Plate between a robotic thumb's gearmotor and its worm; it also joins the thumb to a turning spindle. Datum: worm axis on the plate's front face; y sideways, z up; mm.

- Front: worm bearing, 17 outside, standing 5.5 proud; up to 930 N rearward. M2 screws for its block at y/z 8/−8 and −8/8.
- Front: base halves, with 3 mm dowels at ±17/−3.5 and M3 screws from behind at ±18/3.
- Rear, 5.5 behind the front: flat 44 mm spindle flange with a 22.2 pilot. M3 screws pass through at ±15.5/11 and ±16.3/−9.5.
- Motor: face 15.5 behind the front, 12 × 2 boss, four M2.5 threads on a 17 circle, level and upright. An 11.5 mm coupling turns between motor and worm.
- A lead's plug needs an 8 × 4 opening at 8/12.3.
- Outline: within y ±21.5 and below z 18; under z −1, within radius 21.5 of the point y 0, z −1.
- 40 a year.

Motor, bearing and spindle must share one axis, so one piece of 6061 centres all three. It is milled from both faces.

In front, a recess of 17.02 mm, 3.5 mm deep, takes the bearing and its 930 N. Behind, a 22.15 mm spigot 10 mm long enters the spindle's pilot, carries the motor on its end and houses the coupling in a 12.05 mm bore. The same bore centres the motor's boss.

The motor's screws can only be reached from the front, so their heads sink into wells under the bearing, 0.3 mm below its seat. The screws for the halves come from behind, where the spindle's flange must lie flat. Their heads go into side notches 3.3 mm deep, with 2.2 mm of metal under them.

The dowels are tight in the plate. The lead's opening lies in the corner that the M2 screws leave free.

The model, in FreeCAD:

```python
"""Thumb plate. x points forward; the front face lies at x = -17.5, and the worm axis at y = 0, z = -23."""

import FreeCAD as App
import Part
from FreeCAD import Vector

MODULE = 1.25
WHEEL_TEETH = 24
WORM_PITCH_D = 16
CENTRES = (MODULE * WHEEL_TEETH + WORM_PITCH_D) / 2
THRUST_BEARING = (6, 17, 9)
SLIDING = 0.02
MOTOR_BOSS = 12
MOTOR_PCD = 17
BASE_W = 43
BASE_REAR = -23
PLATE_T = 5.5
BOSS_BORE = MOTOR_BOSS + 0.05
PLATE_FRONT = BASE_REAR + PLATE_T
SPIGOT_D, SPIGOT_L, RECESS, MOTOR_SCREW_WELL = 22.15, 10, 3.5, 6.2  # the plate's spigot houses the coupling, and its recess centres the thrust bearing
THRUST_REAR = PLATE_FRONT - RECESS
MOTOR_SCREW_X = THRUST_REAR - 0.3
DOWEL_D, DOWEL_L = 3, 8  # one between the plate and each half
THRUST_SCREWS, THRUST_THREAD = [(s * 8, -CENTRES - s * 8) for s in (1, -1)], 4.1  # y, z
LEAD_HOLE, LEAD_WINDOW = (6, -10.7), (8, 4)  # the finger lead's place in the plate, at one end of a window that passes its plug
# centre of the round underside, top of the motor plate, then screws and dowel as y, z
base = dict(round=-24, plate_top=-5, plate=(18, -20), mount=((15.5, -12), (16.3, -32.5)), dowel=(17, -26.5))
NOTCH_W, NOTCH_DEEP = 6.4, 3.3  # for the screw heads at the thumb plate's sides
SIDES = (1, -1)


def mirrored(points):
    """Each point with its twin on the other side of the first coordinate."""
    return [(s * a, b) for a, b in points for s in SIDES]


def rod(d, start, way, length):
    return Part.makeCylinder(d / 2, length, Vector(*start), Vector(*way))


def countersunk(d, start, way, length):
    """Clearance hole and seat for an ISO 10642 screw."""
    head, bore = 2.24 * d, {2.5: 2.9, 3: 3.4, 4: 4.5}[d]
    return [Part.makeCone(head / 2, bore / 2, (head - bore) / 2, Vector(*start), Vector(*way)), rod(bore, start, way, length)]


PITCHES = {2: 0.4, 2.5: 0.45, 3: 0.5, 4: 0.7, 5: 0.8}


def tapped(d, start, way, depth):
    """A blind thread, with the core hole three pitches deeper."""
    return [rod(d, start, way, depth), rod(d - PITCHES[d], start, way, depth + 3 * PITCHES[d])]


def u_outline(width, top, centre):
    """In y and z: straight sides down to a round underside."""
    r = width / 2
    top_left, top_right = Vector(BASE_REAR, -r, top), Vector(BASE_REAR, r, top)
    left, right = Vector(BASE_REAR, -r, centre), Vector(BASE_REAR, r, centre)
    return Part.Face(Part.Wire([
        Part.LineSegment(top_left, top_right).toShape(),
        Part.LineSegment(top_right, right).toShape(),
        Part.Arc(right, Vector(BASE_REAR, 0, centre - r), left).toShape(),
        Part.LineSegment(left, top_left).toShape(),
    ]))


def slot(y, z, between, width, depth):
    """A slot along y from the plate's rear face, by the distance between its end centres."""
    a, r = between / 2, width / 2

    def at(dy, dz):
        return Vector(BASE_REAR, y + dy, z + dz)

    outline = Part.Wire([
        Part.LineSegment(at(-a, -r), at(a, -r)).toShape(),
        Part.Arc(at(a, -r), at(a + r, 0), at(a, r)).toShape(),
        Part.LineSegment(at(a, r), at(-a, r)).toShape(),
        Part.Arc(at(-a, r), at(-a - r, 0), at(-a, -r)).toShape(),
    ])
    return Part.Face(outline).extrude(Vector(depth, 0, 0))


def dowel_hole(y, z, way, play, depth):
    """From the plate's front face: reamed, and drilled a little deeper."""
    return [rod(DOWEL_D + play, (PLATE_FRONT, y, z), (way, 0, 0), depth), rod(DOWEL_D - 0.2, (PLATE_FRONT, y, z), (way, 0, 0), depth + 2)]


def plate_notches():
    y, z = base["plate"]
    return [slot(a, b, 6, NOTCH_W, NOTCH_DEEP) for a, b in mirrored([(y + 3, z)])]


def lead_window():
    length, width = LEAD_WINDOW
    return slot(LEAD_HOLE[0] + (length - width) / 2, LEAD_HOLE[1], length - width, width, PLATE_T)


REARWARD = (-1, 0, 0)
spigot, recess = SPIGOT_D / 2, (THRUST_BEARING[1] + SLIDING) / 2

plate = u_outline(BASE_W, base["plate_top"] - 0.05, base["round"]).extrude(Vector(PLATE_T, 0, 0))
spigot_body = rod(SPIGOT_D, (BASE_REAR, 0, -CENTRES), REARWARD, SPIGOT_L - 0.3)
spigot_end = Part.makeCone(spigot, spigot - 0.3, 0.3, Vector(BASE_REAR - SPIGOT_L + 0.3, 0, -CENTRES), Vector(*REARWARD))
plate = plate.multiFuse([spigot_body, spigot_end]).removeSplitter()

front = (PLATE_FRONT, 0, -CENTRES)
cuts = [
    Part.makeCone(recess + 0.3, recess, 0.3, Vector(*front), Vector(*REARWARD)),
    rod(2 * recess, front, REARWARD, RECESS),
    rod(BOSS_BORE, front, REARWARD, PLATE_T + SPIGOT_L),
    lead_window(),
]
for y, z in mirrored([base["plate"], *base["mount"]]):
    cuts.append(rod(3.4, (BASE_REAR, y, z), (1, 0, 0), PLATE_T))
for y, z in THRUST_SCREWS:
    cuts += tapped(2, (PLATE_FRONT, y, z), REARWARD, THRUST_THREAD)
for y, z in mirrored([base["dowel"]]):
    cuts += dowel_hole(y, z, -1, 0, DOWEL_L / 2)

# the heads lie under the bearing
motor_z = MOTOR_PCD / 2 - CENTRES
motor_hole = [rod(MOTOR_SCREW_WELL, (PLATE_FRONT, 0, motor_z), REARWARD, PLATE_FRONT - MOTOR_SCREW_X)]
motor_hole += countersunk(2.5, (MOTOR_SCREW_X, 0, motor_z), REARWARD, PLATE_T + SPIGOT_L)
for k in range(4):
    cuts += [tool.rotated(Vector(0, 0, -CENTRES), Vector(1, 0, 0), 90 * k) for tool in motor_hole]

cuts += plate_notches()

result = plate.cut(cuts)
Part.show(result)
```
